- Panel between a kart driver's knees for key switch, emergency stop, charging socket and parking-brake valve.
- Datum: middle between two frame rails, at their top faces; y rearward from the middle of the front suspension.
- Rails: 40 mm wide, centred on x = ±72.5, with M6 nuts that slide along their top slots. Free from y = 320 to 490.
- Valve: at y = 355, where its hoses end. Its neck has 9 mm of thread for panel and 3 mm nut.
- Valve, key and stop: 16 mm necks with a flat 7 mm from the axis. The stop's head is 28 mm across.
- Socket: 8 mm neck, 11 mm cap.
- Load: a 200 N slap on the stop button.
- Rain; 50 a year.

A slap on the button bends the panel across the 105 mm gap between the rails. With 3 mm of 6061, and only the 50 mm strip round the button counted, less its 16 mm hole, that is 200 N × 105 / 4 / 51 mm³ = 103 MPa. A flat laser-cut, anodised plate is enough, and the valve's thread still has room for its nut.

The three large devices stand in line, 45 mm apart. The stop comes last, at y = 445, nearest the driver. The socket sits beside it at x = 32, which leaves 12.5 mm between its cap and the stop's head.

Each 16.2 mm hole has a flat at 7.1 mm, so a key or a valve cannot turn in the panel.

The plate is 172 x 140 mm with 8 mm corners near the knees. Four 6.6 mm holes sit over the rail slots.

The model, in build123d:

```python
"""Console."""

from build123d import *

SIDES = (1, -1)
CLEAR = {3: 3.4, 4: 4.5, 5: 5.5, 6: 6.6, 8: 9}
PROFILE = 40
STRUT = 105  # gap between the rails
RAIL_X = (STRUT + PROFILE) / 2
CONSOLE_Y, CONSOLE_W, CONSOLE_T = (330, 470), 172, 3
CONSOLE_SCREWS = [(s * RAIL_X, y + t * 15) for s in SIDES for y, t in zip(CONSOLE_Y, SIDES)]
VALVE_Y, KEY_SWITCH_Y, STOP_Y, SOCKET_X = 355, 400, 445, 32
SWITCH_D = 16
SWITCH_FLAT = 7


def outline(points, plane=Plane.XY):
    """A face through corners (u, v), or (u, v, radius) where they are rounded."""
    if sum(a[0] * b[1] - b[0] * a[1] for a, b in zip(points, [*points[1:], points[0]])) < 0:
        points = points[::-1]
    with BuildSketch() as sketch:
        Polygon(*[p[:2] for p in points], align=None)
        for u, v, r in (p for p in points if len(p) == 3):
            fillet(sketch.vertices().sort_by_distance((u, v, 0))[0], r)
    return plane * sketch.sketch.face()


def rectangle(u0, u1, v0, v1, r=0):
    return [(u, v, r) if r else (u, v) for u, v in ((u0, v0), (u1, v0), (u1, v1), (u0, v1))]


with BuildPart() as part:
    with BuildSketch():
        add(outline(rectangle(-CONSOLE_W / 2, CONSOLE_W / 2, *CONSOLE_Y, 8)))
        with Locations(*[(0, y) for y in (VALVE_Y, KEY_SWITCH_Y, STOP_Y)]):
            Circle(SWITCH_D / 2 + 0.1, mode=Mode.SUBTRACT)
        with Locations(*[(SWITCH_FLAT + 0.1, y) for y in (VALVE_Y, KEY_SWITCH_Y, STOP_Y)]):  # the cut-outs' flats
            Rectangle(2, SWITCH_D, align=(Align.MIN, Align.CENTER))
        with Locations((SOCKET_X, STOP_Y)):  # 8 mm panel socket
            Circle(4.15, mode=Mode.SUBTRACT)
        with Locations(*CONSOLE_SCREWS):
            Circle(CLEAR[6] / 2, mode=Mode.SUBTRACT)
    extrude(amount=CONSOLE_T)

result = part.part
```
